A coil in a magnet's field balances the load in a 0.1 mg balance. This part holds the magnet and leads its field back round the coil.

Heights are from the aluminium seat it stands on.
- Magnet: disc, 20 x 6 mm, remanence about 1.0 T. It carries a pole shoe 24 mm across and 5 mm high, whose middle is 8 mm above the magnet's foot.
- Coil: 31.2 mm outside, winding from 9.5 to 15.5 mm up; its carrier reaches 17.5 mm. It moves 0.1 mm up and down and must never touch. The pole shoe must be level with the winding's middle.
- A 1.5 mm steel lid closes the top, held by two M2.5 screws. The lever passes 22 mm up.
- Seat: two 4.5 mm holes, 7 mm either side of the axis, for M3 screws that reach 3.2 mm in. They let the part shift 0.75 mm any way, so it is centred on the hung coil with three shims before the screws are tightened.
- The nearest wall is 24 mm from the axis.
- 10 to 30 °C, 3,000 a year.

The field needs an even gap all round and a path of soft steel, so this is a cup turned from free-cutting steel, nickel-plated against rust.

The 32.4 mm bore leaves 0.6 mm outside the coil. A recess 20.1 mm wide and 0.5 mm deep centres the magnet in the floor. Its bottom lies 4.5 mm up, which puts the pole shoe's middle at 12.5 mm, level with the winding's.

The floor is 5 mm thick, 4.5 mm under the magnet. All the magnet's flux leaves through the ring at its edge, π x 20 x 4.5 = 283 mm², against the magnet's face of 314 mm². The steel there carries at most 1.1 T, below the 1.5 T or so where it begins to saturate. The M3 screws end 1.3 mm short of the magnet.

The outside is 42 mm, which makes the wall 4.8 mm thick and leaves 1.1 mm of steel either side of the lid's M2.5 threads. The height of 19 mm gives the coil's carrier 1.5 mm of air under the lid, and the lid 1.5 mm under the lever.

CAD program (build123d, mm):

```python
"""Yoke."""

from math import cos, radians, sin, tan
from build123d import *

YOKE_D = 42
YOKE_BORE = 32.4
YOKE_H = 19
YOKE_FLOOR = 5
MAGNET_D = 20
REGISTER = 0.5
YOKE_SCREWS = [(0, -7), (0, 7)]
YOKE_LID_SCREWS = [(18.6 * cos(radians(a)), 18.6 * sin(radians(a))) for a in (120, 240)]
ON_END = (Align.CENTER, Align.CENTER, Align.MIN)
CUT = Mode.SUBTRACT


def pins(places, d, z0, z1, draft=0.0, mode=Mode.ADD, plane=Plane.XY):
    """Round bosses or holes that narrow by their draft from z0 to z1."""
    tip, start = d / 2 - abs(z1 - z0) * tan(radians(draft)), plane.offset(z0)
    turn = (0, 0, 0) if z1 > z0 else (180, 0, 0)
    with Locations(*[start * Pos(x, y) for x, y in places]):
        if draft:
            Cone(d / 2, tip, abs(z1 - z0), rotation=turn, align=ON_END, mode=mode)
        else:
            Cylinder(d / 2, abs(z1 - z0), rotation=turn, align=ON_END, mode=mode)


def tapped(places, d, pitch, z0, z1, plane=Plane.XY):
    """Blind threads from z0 to z1, drilled three pitches deeper."""
    pins(places, d, z0, z1, mode=CUT, plane=plane)
    pins(places, d - pitch, z0, z1 + 3 * pitch * (1 if z1 > z0 else -1), mode=CUT, plane=plane)


def turned(*profile):
    """A body of revolution about z from (r, z) corners."""
    with BuildPart() as body:
        with BuildSketch(Plane.XZ):
            Polygon(*profile, align=None)
        revolve(axis=Axis.Z)
    return body.part


r, seat = YOKE_D / 2, MAGNET_D / 2 + 0.05
with BuildPart() as yoke:
    add(turned((0, 0), (r - 0.5, 0), (r, 0.5), (r, YOKE_H), (YOKE_BORE / 2, YOKE_H), (YOKE_BORE / 2, YOKE_FLOOR), (seat, YOKE_FLOOR),
               (seat, YOKE_FLOOR - REGISTER), (0, YOKE_FLOOR - REGISTER)))
    pins(YOKE_SCREWS, 3, 0, YOKE_FLOOR, mode=CUT)
    tapped(YOKE_LID_SCREWS, 2.5, 0.45, YOKE_H, YOKE_H - 4.5)

result = yoke.part
```
